A bought carbon propeller is held on its hub by four M4 screws. Between the screw heads and the carbon goes this plate.
- Screws: on a 23 mm circle, evenly spaced, threaded into the hub below.
- The propeller has a round recess for the plate, 34.4 mm across and 3 mm deep. Its floor has a 10 mm centre hole.
- Thrust of 260 N may pull the propeller off the hub, against the plate. Torque peaks at 11 N·m and should pass by friction, not by the screws' shanks.
- Nothing should stand proud of the propeller.
- It spins at up to 4,200 rpm, so it must not upset the balance. 320 a year.

Torque asks for clamping. At the screws' radius, 11 N·m is 11 / 0.0115 = 957 N. Four screws at about 3 kN each, with a friction of 0.2, hold 2,400 N. Bare heads would crush the carbon at that force, but the plate spreads it over some 760 mm², or 16 MPa.

It is a 34 mm disc, 3 mm thick, so it fills the recess and ends flush. The screws are countersunk for the same reason. An M4 head sinks 2.2 mm and leaves a land of 0.8 mm under it, which is why I want 7075-T6 and not a softer sheet. About 1 mm of metal remains outside each head.

The disc is laser-cut, and its holes are drilled and countersunk. Four like holes on one circle keep it balanced.

The model, in FreeCAD:

```python
"""Hub plate."""

import math
import FreeCAD as App
import Part
from FreeCAD import Vector

ADAPTER_D = 34
PROP_Z = 87
PROP_HUB_H = 9
PROP_BOLT_R = 11.5
PROP_PLATE_T = 3
DOWN = Vector(0, 0, -1)
CLEAR = {3: 3.4, 4: 4.5, 5: 5.5, 6: 6.6}
SUNK_HEAD = 2.24  # ISO 10642: head over thread diameter


def on_z(points, z):
    return [Vector(x, y, z) for x, y in points]


def ring_of(radius, count, start=0):
    angles = [math.radians(start + 360 * k / count) for k in range(count)]
    return [(radius * math.cos(a), radius * math.sin(a)) for a in angles]


def cut_holes(shape, at, way, d, depth):
    tools = []
    for p in at:
        tools.append(Part.makeCylinder(CLEAR[d] / 2, depth, p, way))
        tools.append(Part.makeCone(SUNK_HEAD * d / 2, 0, SUNK_HEAD * d / 2, p, way))
    for tool in tools:
        shape = shape.cut(tool)
    return shape.removeSplitter()


PROP_BOLTS = ring_of(PROP_BOLT_R, 4, 45)
PROP_TOP = PROP_Z + PROP_HUB_H

plate = Part.makeCylinder(ADAPTER_D / 2, PROP_PLATE_T, Vector(0, 0, PROP_TOP - PROP_PLATE_T))
plate = cut_holes(plate, on_z(PROP_BOLTS, PROP_TOP), DOWN, 4, PROP_PLATE_T)

result = plate
Part.show(result)
```
